Main plate of a 400 kg battery cart. Datum: above the rear axle's middle; x ahead, y sideways, in mm.

- **Steering housing** at x 690: 76 body passes through; four M8 on a 98 circle; 2 kN upward.
- **Mast foot:** four M10 at x 25 and -80, y ±112; 0.6 kNm overturning.
- **Batteries:** two, together 330 long and 363 wide, lift out vertically at x 313.
- **Support below:** walls at x 483 to 496 and 132 to 142, a beam to x 598, cheeks at y ±255, a tail wall at x -110 to -115.
- **Plastic cover** round the edge: inside from x 794 to -136, y ±332; nose radius 416, front corners 176, rear 56. Eight M5 screws enter sideways: x 524 and 79 each side, two at the nose, two at the rear; 4 mm soft pads between.
- **Also carried:** charger (four M5), electrical plate (two M6), earth screw (M6), grommets for 26 and 16 holes.
- 150 a year.

Much of the cart is joined to this plate, so it has to be flat, stiff and thick enough for threads. I choose 12.7 mm S235, laser-cut, then drilled and tapped in a jig.

That thickness gives the M10 mast bolts 12.7 mm of thread. It also lets the M5 cover screws enter the edge, with 3.9 mm of steel above and below them.

Between the steering housing and the beam, 2 kN x 92 mm makes 185 Nm. Even if a strip only 120 mm wide carried all of it, the stress would be 57 MPa.

The battery opening is 340 x 384 mm, which leaves 5 mm at the ends and about 10 mm at the sides. The outline runs 3.5 mm inside the cover, so the 4 mm pads are lightly squeezed. The steering hole is 76.4 mm, and the housing drops in with 0.4 mm of play.

The part in build123d (millimetres):

```python
"""Deck. Here x runs to the rear, so the brief's x values change sign; z = 0 is the plate's underside."""

import math
from build123d import *

PLATE_13 = 12.7
PITCH = {3: 0.5, 4: 0.7, 5: 0.8, 6: 1, 8: 1.25, 10: 1.5, 12: 1.75}
SIDES = (-1, 1)  # left, right
DECK_Z = 267
DECK_TOP = DECK_Z + PLATE_13
FRONT_WALL_X = -496
BACK_WALL_X = -142
BAY = (340, 384)  # opening in the deck
BAY_X = (FRONT_WALL_X + PLATE_13 + BACK_WALL_X) / 2
DECK_PORTS, BUMPER_PORT = {"drive": (-76, 165), "tiller": (-640, -130)}, (-170, 230)
KING_X = -690
HOUSING_D = 76
HOUSING_PCD = 98
RIM_Z, COVER_WALL = 263, 3
SHELL_PLAN = dict(nose=-798, rear=140, half=336, nose_r=420, corner_r=180, rear_r=60)
SHELL_DRAFT = 2
SHELL_SIDE_SCREWS, SHELL_NOSE_SCREW, SHELL_REAR_SCREW = (-524, -79), 9, 230  # x; degrees off the nose; y
SHELL_GAP = 3.5
FOOT_BOLTS = [(x, s * 112) for x in (-25, 80) for s in SIDES]  # they pass right through the deck, the rear ones 25 mm clear of the tail wall
CHARGER_AT = (-370, 258)
EARTH_AT = (-200, 262)
CHARGER_SCREWS = [(k * 103, s * 35) for k in SIDES for s in SIDES]
RACK_X = -52
RACK_SCREW = (22, 222)


def polar(r, angle, about=(0, 0)):
    return about[0] + r * math.cos(math.radians(angle)), about[1] + r * math.sin(math.radians(angle))


def ring_of(d, count, first=45, about=(0, 0)):
    return [polar(d / 2, first + 360 * k / count, about) for k in range(count)]


def at(point, way=(0, 0, 1), x=None):
    """The place whose z axis points that way."""
    return Plane(origin=point, z_dir=way, x_dir=x).location


ASTERN = (1, 0, 0)
KING = (KING_X, 0)


def holes(d, points):
    """Round holes in the open sketch."""
    with Locations(*points):
        Circle(d / 2, mode=Mode.SUBTRACT)


def tapped(m, places, depth):
    """Blind threads in the open part, drilled two pitches deeper; each place looks out of its hole."""
    core, floor = (m - PITCH[m]) / 2, depth + 2 * PITCH[m]
    with BuildPart(mode=Mode.PRIVATE) as room:
        with BuildSketch(Plane.XZ):
            Polygon((0, 0), (0, -floor - 0.6 * core), (core, -floor), (core, -depth), (m / 2, -depth), (m / 2, 0), align=None)
        revolve(axis=Axis.Z)
    with Locations(*places):
        add(room.part, mode=Mode.SUBTRACT)


def span(x, y, r=0, mode=Mode.ADD):
    """A rectangle in the open sketch, between two x and two y."""
    with Locations((sum(x) / 2, sum(y) / 2)):
        if r:
            RectangleRounded(abs(x[1] - x[0]), abs(y[1] - y[0]), r, mode=mode)
        else:
            Rectangle(abs(x[1] - x[0]), abs(y[1] - y[0]), mode=mode)


def shell_screws(inset):
    """Where the shell's screws meet the outline that lies so far inside its rim, and the ways they look."""
    plan = SHELL_PLAN
    centre = (plan["nose"] + plan["nose_r"], 0)
    return ([((x, s * (plan["half"] - inset)), (0, s, 0)) for s in SIDES for x in SHELL_SIDE_SCREWS]
            + [(polar(plan["nose_r"] - inset, a, centre), (*polar(1, a), 0)) for a in (180 + SHELL_NOSE_SCREW, 180 - SHELL_NOSE_SCREW)]
            + [((plan["rear"] - inset, s * SHELL_REAR_SCREW), ASTERN) for s in SIDES])


def shell_lean(z):
    return (z - RIM_Z) * math.tan(math.radians(SHELL_DRAFT))


DECK_INSET = COVER_WALL + shell_lean(DECK_TOP) + SHELL_GAP


def plan(nose, rear, half, nose_r, corner_r, rear_r, inset=0.0):
    """A cover's outline from above."""
    r, w = nose_r - inset, half - inset
    x = nose + nose_r - math.sqrt(r * r - w * w)
    with BuildSketch() as outline:
        with BuildLine():
            ThreePointArc((x, w), (nose + inset, 0), (x, -w))
            Polyline((x, -w), (rear - inset, -w), (rear - inset, w), (x, w))
        make_face()
        fillet(outline.vertices().group_by(Axis.X)[0], corner_r - inset)
        fillet(outline.vertices().group_by(Axis.X)[-1], rear_r - inset)
    return outline.sketch


outline = plan(**SHELL_PLAN, inset=DECK_INSET)
with BuildPart() as part:
    with BuildSketch():
        add(outline)
        span((BAY_X - BAY[0] / 2, BAY_X + BAY[0] / 2), (-BAY[1] / 2, BAY[1] / 2), 8, Mode.SUBTRACT)
        holes(HOUSING_D + 0.4, [KING])
        holes(8, ring_of(HOUSING_PCD, 4, 20, KING))
        holes(10, FOOT_BOLTS)
        holes(26, DECK_PORTS.values())
        holes(16, [(BUMPER_PORT[0], s * BUMPER_PORT[1]) for s in SIDES])
        holes(6, [(RACK_X + RACK_SCREW[0], s * RACK_SCREW[1]) for s in SIDES] + [EARTH_AT])
        holes(5, [(CHARGER_AT[0] + x, CHARGER_AT[1] + y) for x, y in CHARGER_SCREWS])
    extrude(amount=PLATE_13)
    tapped(5, [at((*p, PLATE_13 / 2), way) for p, way in shell_screws(DECK_INSET - 0.02)], 15)

result = part.part
```
